A load port's stage holds a wafer pod and runs on two miniature rails. One of these parts stands on each rail's guide blocks and carries one side of the stage. Datum: the part's centre at the stage's underside, with lengths along the travel.

- Guide blocks: two on each rail, centred 43 mm before and behind the datum, their tops 32 mm below it. Each is 42 mm long and 32 mm wide, with four M3 threads spaced 20 mm along and 25 mm across.
- Stage: 6 mm thick above the part. It is lifted off for service and must go back to the same place without setting.
- Load: a pod set down with 270 N, half on each side: 135 N.
- Room: 68 mm before and 72 mm behind the datum, where the nut of a pod pin hangs under the stage, 22 mm outward, 19 mm inward.
- Clean room, 5 to 30 °C.
- Number: 800 a year, two for each port.

Thirty-two millimetres have to be bridged between guide blocks and stage. I mill a block of 6061, 128 x 34 x 32 mm, and anodise it; it covers both guide blocks over their full width.

Eight M3 screws go down into the guide blocks. Their heads sit in counterbores 15.5 mm deep, so that 20 mm screws reach 3.5 mm into the threads and the top stays flat for the stage.

The stage is held by two M5 screws, each above the middle of a guide block.

Between the blocks nothing bears, so an arch 40 mm wide and 20 mm high is cut out. It saves 40 x 20 x 34 mm³, or 73 g.

Two holes for Ø5 dowels, 114 mm apart, give the stage its place. Dowels go into only one riser of the pair, since a second set would fight the first. Both risers have the holes, so one part serves either side.

CAD program (OpenSCAD, mm):

```openscad
// Stage riser.

$fn = 96;
eps = 0.01;

RISER_SCREW_CLEARANCE = 3.4;
RISER_SCREW_COUNTERBORE = 6;
RISER_SCREW_GRIP = 16.5;
STAGE_SCREW_D = 5;
STAGE_SCREW_PITCH = 0.8;
STAGE_SCREW_LENGTH = 16;
DOWEL = [5, 16];
TIGHT = 0.02;  // a press fit's hole is reamed or bored so much under size

FLOOR_GAP = 17;  // under the posts once the port hangs on its tool
LOAD_HEIGHT = 900 - FLOOR_GAP;  // SEMI E15.1: the load plane is 900 over the floor
STAGE_SKIN = 6;
BASE_Z = 829;
GUIDE_HEIGHT = 16;
GUIDE_BLOCK_W = 32;
GUIDE_ACROSS = 25;
GUIDE_ALONG = 20;
STAGE_UNDER = LOAD_HEIGHT - STAGE_SKIN - BASE_Z;
RISER_L = 128;
BLOCK_PITCH = 86;
STAGE_SCREW_SPACING = 86;
STAGE_DOWEL_SPACING = 114;
STAGE_DOWEL_PROUD = 5;  // in the right riser: the stage goes back where it was

height = STAGE_UNDER - GUIDE_HEIGHT;
arch = [40, 20];
width = GUIDE_BLOCK_W + 2;

function row(count, pitch, middle = 0) =
    [for (k = [0 : count - 1]) middle + (k - (count - 1) / 2) * pitch];

// A round hole from z0 up to z1.
module drill(d, z0, z1) {
    translate([0, 0, z0])
        cylinder(d = d, h = z1 - z0);
}

// Clearance hole from the underside, counterbored above the grip.
module clear() {
    drill(RISER_SCREW_CLEARANCE, -height - eps, RISER_SCREW_GRIP - height + eps);
    drill(RISER_SCREW_COUNTERBORE, RISER_SCREW_GRIP - height, eps);
}

module blind_thread(d, pitch, depth) {
    drill(d, -depth, eps);
    drill(d - pitch, -depth - 3 * pitch, -depth + eps);
}

module riser() {
    thread_depth = ceil(2 * (STAGE_SCREW_LENGTH - STAGE_SKIN + 1.5 * STAGE_SCREW_PITCH)) / 2;

    difference() {
        translate([-RISER_L / 2, -width / 2, -height])
            cube([RISER_L, width, height]);

        translate([-arch[0] / 2, -width / 2 - eps, -height - eps])
            cube([arch[0], width + 2 * eps, arch[1] + eps]);

        for (block = row(2, BLOCK_PITCH), x = row(2, GUIDE_ALONG), y = row(2, GUIDE_ACROSS))
            translate([block + x, y, 0])
                clear();

        for (x = row(2, STAGE_SCREW_SPACING))
            translate([x, 0, 0])
                blind_thread(STAGE_SCREW_D, STAGE_SCREW_PITCH, thread_depth);

        for (x = row(2, STAGE_DOWEL_SPACING))
            translate([x, 0, 0])
                drill(DOWEL[0] - TIGHT, STAGE_DOWEL_PROUD - DOWEL[1] - 2, eps);
    }
}

riser();
```
